Where a 4.4 mm polyurethane-jacketed lead leaves the metal end of an underwater motor, this piece closes the gap round it, first against liquid epoxy poured from inside and later against sea water at 1.0 MPa from outside. It sits in a gland of 6.8 mm diameter and 4 mm depth, whose floor steps down to a 6.3 mm passage that will be full of cured resin. Outside the gland the lead may bend at once, and the space there is open. It is pushed up the lead from the free end; the maker needs 9,000 a year.

Chloroprene stands salt water and flexing, and a shut press mould suits this small solid ring. The mould parts at the 0.2 mm lead-in chamfer, so no flash crosses the sealing band.

Between lead and gland there is a wall space of (6.8 − 4.4)/2 = 1.2 mm. A 7 mm outside and a 4 mm bore give 1.5 mm of rubber, squeezed by 20 %. Rubber keeps its volume, so the 3.2 mm band grows to about 3.9 mm and nearly fills the 4 mm gland; a band as long as the gland would bulge out of it. Outside pressure pushes it against the floor and the resin behind.

A nose, 3 mm long and 6.4 mm across at its root, stands out of the gland and keeps a bending lead off the metal edge. Its 3° taper helps it out of the mould.

The part in build123d (millimetres):

```python
"""Lead grommet. z = 0 lies on the gland's floor, where the water's pressure holds it."""

from build123d import *

SEAM_EDGE = 0.2
GROMMET_D, GROMMET_BORE, GROMMET_L = 7, 4, 3.2  # lead and gland squeeze its wall by 20 %, and it grows to fill the gland
GROMMET_NOSE_D, GROMMET_NOSE_L, GROMMET_DRAFT = 6.4, 3, 3  # it keeps the lead off the gland's edge
STANDING = (Align.CENTER, Align.CENTER, Align.MIN)


def rim(part, d, z):
    """The round edges of that diameter about the axis at that height."""
    circles = part.edges().filter_by(GeomType.CIRCLE)
    return [e for e in circles if abs(2 * e.radius - d) < 1e-4 and (e.arc_center - Vector(0, 0, z)).length < 1e-4]


with BuildPart() as grommet:
    Cylinder(GROMMET_D / 2, GROMMET_L, align=STANDING)
    with BuildSketch(Plane.XY.offset(GROMMET_L)):
        Circle(GROMMET_NOSE_D / 2)
    extrude(amount=GROMMET_NOSE_L, taper=GROMMET_DRAFT)
    Hole(GROMMET_BORE / 2)
    chamfer(rim(grommet, GROMMET_D, 0), SEAM_EDGE)

result = grommet.part
```
